Three of these feet hold a switch box off a busway duct; we need 4,500 a year. Measure from the screw's axis and the underside of the box floor, which is 1.5 mm sheet steel.

The duct face lies 22 mm below the floor. An M5 screw with an 8 mm stem comes down through the floor; its shoulder must bear 19 mm below the floor and clamp the foot to the duct. An 11 mm clip on the stem travels between 9.5 mm below the floor and the floor itself, so leave that column free. The floor is available for attachment on one side of the axis, out to 30 mm.

At one foot, a flat copper strap lies under the floor with its straight edge parallel to the foot, 10.15 mm from the screw's centreline. The foot should stop that strap turning. Worst load is 500 N along the screw, either way. Dry indoor use.

A Z-section does the job: one flange under the floor for welding, a web, and a foot on the duct 22 mm lower. It is cut from 3 mm S355 and bent twice, then powder-coated after welding.

The 3 mm foot puts its upper face exactly 19 mm below the floor, where the screw's shoulder lands. The hole is 5.5 mm, so the 8 mm stem can't pass. The web's middle stands 10 mm from the screw, leaving 3 mm beside the 11 mm clip.

That offset sets the stress. 500 N x 10 mm is 5 N·m; a web 20 mm wide and 3 mm thick has a section modulus of 30 mm³, so it sees 167 MPa against a yield of 355.

The 20 mm width also puts the bracket's edge 0.15 mm from the copper strap, which then can't turn when its bolt is tightened.

The model, in CadQuery:

```python
"""Mounting bracket.

The origin lies at the underside of the box floor, in the middle of the web;
the screw's axis stands at x = -10. Z points up, into the box.
"""

import cadquery as cq

THICK = 3
M5_CLEAR = 5.5
FOOT_W = 20
FOOT_H = 22
FOOT_SCREW = 10
BEND = 1.5 * THICK  # bend radius at the middle of the strip

m = THICK / 2
Near = cq.selectors.NearestToPointSelector

foot = (
    cq.Workplane("XZ")
    .polyline(
        [
            (16, 0),
            (-m, 0),
            (-m, THICK - FOOT_H),
            (-FOOT_SCREW - 7.5, THICK - FOOT_H),
            (-FOOT_SCREW - 7.5, -FOOT_H),
            (m, -FOOT_H),
            (m, -THICK),
            (16, -THICK),
        ]
    )
    .close()
    .extrude(FOOT_W / 2, both=True)
    # inside of the bends
    .edges(Near((m, 0, -THICK)) + Near((-m, 0, THICK - FOOT_H)))
    .fillet(BEND - m)
    # outside of the bends
    .edges(Near((-m, 0, 0)) + Near((m, 0, -FOOT_H)))
    .fillet(BEND + m)
)

screw_hole = (
    cq.Workplane("XY", origin=(-FOOT_SCREW, 0, 0))
    .circle(M5_CLEAR / 2)
    .extrude(-FOOT_H - 1)
)

result = foot.cut(screw_hole)
```
